Two mirrored jaws grip a disposable piston's neck and pull it up to fill a pipette. This is the left one. The pair may see 34 N.

Lengths are from its pivot, widths from the middle plane, depths behind the tip's axis.

- Pivot: a 2.6 mm pin at width 7, holding the jaw between depths 4.1 and 5.5.
- Piston: neck 4.6 mm across, from 8.8 to 12.5 mm below the pivot, with a 7 mm head above it. It enters and leaves from behind and may sit slightly off centre.
- Spring: 3.2 mm inside, 11 mm long between the jaws, 8.4 mm above the pivot; it closes them with 6.9 N.
- Release cam: 12 mm above the pivot its face moves in from width 9.0 to 6.5, over depths 6.7 to 12.6.
- After 8 mm of stroke, side walls at width 10.1 reach down to depth 1.5 and should keep the jaws shut.

Indoor air, 15 to 40 °C. 10,000 left jaws a year.

Pivot, neck and cam lie at three different depths, so the jaw is a strip folded twice by 90°. It is stamped from 1.2 mm stainless 304, with an inside radius equal to the thickness.

The first fold stands the nose square across the neck. Its notch has a radius of 2.4 mm, 0.1 mm more than the neck's, and sides at 35° that draw in a piston that is off centre. It overlaps the head by 1.1 mm. The second fold turns the tail toward the cam.

The cam opens the jaw by about 10°. That moves the nose 9 x sin 10° = 1.6 mm and clears the neck by about 0.75 mm. An ear on the nose reaches to 9.9 mm, so the side walls let it open only 0.2 mm. A tongue 2.8 mm wide holds the spring.

The weakest section is beside the pivot hole: 17 N x 4.8 mm / (3.1 x 1.2² / 6 mm³) = 110 MPa, against a yield of about 205 MPa.

The model, in CadQuery:

```python
"""Left jaw.

The origin is on the tip's axis, at the nose's upper face, 9 mm below the pivot.
x is the depth behind the axis, y the width (this jaw lies toward -y), and z points down, away from the pivot.
JAW_X and JAW_SPRING_X are heights from a point 22 mm below the pivot, negative upward; only their difference counts here.
"""

from math import copysign, cos, radians, tan
import cadquery as cq

JAW_X = -22
JAW_Y = 7
JAW_T = 1.2
JAW_TAIL = 10.3
TAIL_Y, HEEL_Y, JAW_PLAY = (5.5, 8.5), 9.9, 0.08
PIN_SHOULDER = (2.6, JAW_T + 2 * JAW_PLAY)
JAW_SPRING_X = -30.4
NECK_D = 4.6
JAW = {"t": JAW_T, "r": JAW_T, "k": 0.38, "bends": [(3, -90), (23.7, 90)]}
JAW_EYE, JAW_BORE = JAW["bends"][1][0] - JAW_TAIL, PIN_SHOULDER[0] + 0.1


def block(x0, x1):
    """A block that spans the blank from x0 to x1."""
    return cq.Workplane("XY", origin=(x0, 0, 0)).box(x1 - x0, 100, 10, centered=(False, True, True))


def outline(corners):
    """A sketch through corners (x, y) or (x, y, radius)."""
    points = [c[:2] for c in corners]
    sketch = cq.Sketch().polygon([*points, points[0]])
    for x, y, radius in (c for c in corners if len(c) == 3):
        sketch = sketch.reset().vertices(cq.selectors.NearestToPointSelector((x, y, 0))).fillet(radius)
    return sketch.reset()


def allowance(sheet, angle):
    return radians(abs(angle)) * (sheet["r"] + sheet["k"] * sheet["t"])


def folded(flat, sheet):
    """The flat blank, bent across x."""
    parts, place, start = [], cq.Location(), -99
    for x, angle in sheet["bends"]:
        done, end = flat.intersect(block(start, x)), x + allowance(sheet, angle)
        z = sheet["t"] + sheet["r"] if angle > 0 else -sheet["r"]
        knee = cq.Solid.revolve(
            done.faces(">X").val(), abs(angle), cq.Vector(x, 0, z), cq.Vector(x, -copysign(1, angle), z)
        )
        parts += [done.val().moved(place), knee.moved(place)]
        place = (
            place
            * cq.Location((x, 0, z))
            * cq.Location((0, 0, 0), (0, 1, 0), -angle)
            * cq.Location((-end, 0, -z))
        )
        start = end
    parts.append(flat.intersect(block(start, 99)).val().moved(place))
    return cq.Workplane("XY").newObject(parts).combine()


def jaw_flat(side):
    """The notched nose that closes round the piston's neck, the eye, the tail with the spring's tongue, and the nose's ear that runs along the side wall."""
    nose, eye, (inner, outer), flank = 2.7, JAW_EYE, TAIL_Y, 2 * JAW_Y - HEEL_Y
    seat, end, notch = eye + JAW_X - JAW_SPRING_X, eye + JAW_TAIL + 4.8, NECK_D / 2 + 0.1
    apex = notch / cos(radians(35))
    horn = apex - nose * tan(radians(35))
    corners = [(-nose, horn, 0.4), (0, apex, notch), (nose, horn, 0.4), (nose, flank, 0.25), (eye + 1.2, flank, 2.8), (eye + 4, inner, 2),
               (seat - 1.4, inner), (seat - 1.4, inner - 1.8, 0.6), (seat + 1.4, inner - 1.8, 0.6), (seat + 1.4, inner), (end, inner, 0.6), (end, outer, 0.6),
               (eye + 5, outer, 2), (eye + 1.2, HEEL_Y, 2.8), (eye - 0.9, HEEL_Y, 2.8), (eye - 5.5, JAW_Y + 1, 1),
               (nose, JAW_Y + 1, 0.4), (1.4, HEEL_Y, 0.6), (-1.4, HEEL_Y, 0.6), (-nose, inner, 1)]
    return [(c[0], side * c[1], *c[2:]) for c in corners][::side]


side = -1

flat = (
    cq.Workplane("XY")
    .placeSketch(outline(jaw_flat(side)))
    .extrude(JAW_T)
    .faces(">Z")
    .workplane(origin=(JAW_EYE, side * JAW_Y, 0))
    .hole(JAW_BORE)
)

result = folded(flat, JAW)
```
